- Job: when a relay's steel armature is drawn in, keep a gap of 0.05 mm between it and the core's pole, so that leftover magnetism lets go.
- Armature: 1.2 mm thick steel, lying parallel to the pole when drawn in. It can be given holes to suit.
- Pole: a flat steel face 8 mm in diameter. The stop belongs at its centre; the datum is the armature's face toward it.
- Behind the armature lies an insulating sheet, flat against it, which nothing may lift.
- Load: a blow at each switching, then up to about 5 N for as long as the coil is fed.
- The gap must not shrink with wear or by the stop working back into the armature.
- 500,000 a year.

A gap of 0.05 mm has to come from something that isn't magnetic and doesn't creep. Brass C260 does both, and as a headed pin it can be made from wire in one blow.

The shank is 1.5 mm in diameter and is pressed into a hole 0.06 mm smaller. Friction alone might let the blows drive it back, so the head has a 90-degree cone that widens to 2.2 mm and seats in a countersink. The seat then fixes the depth, and a flat disc of 0.05 mm stands proud of the armature. It lands on the pole with 3.8 mm², so 5 N makes only 1.3 MPa.

The shank is 1.1 mm long in a 1.2 mm armature. It ends 0.1 mm short of the rear face and can't touch the insulating sheet. A 0.1 mm chamfer leads it into the hole.

The part in FreeCAD (millimetres):

```python
"""Residual pin. Its countersunk head stands proud of the armature, so that leftover magnetism can't hold it"""

import FreeCAD as App
import Part
from FreeCAD import Vector

RESIDUAL_GAP = 0.05
STOP_PIN_D = 1.5
STOP_HEAD_D = 2.2
ARMATURE_T = 1.2

shank_length = ARMATURE_T - 0.1
head_height = (STOP_HEAD_D - STOP_PIN_D) / 2

shank = Part.makeCylinder(STOP_PIN_D / 2, shank_length, Vector(0, 0, -shank_length))
shank = shank.makeChamfer(0.1, [e for e in shank.Edges if e.CenterOfMass.z < -shank_length + 0.01])
head = Part.makeCone(STOP_PIN_D / 2, STOP_HEAD_D / 2, head_height, Vector(0, 0, -head_height))
rim = Part.makeCylinder(STOP_HEAD_D / 2, RESIDUAL_GAP)

pin = shank.multiFuse([head, rim]).removeSplitter()

result = pin
Part.show(result)
```
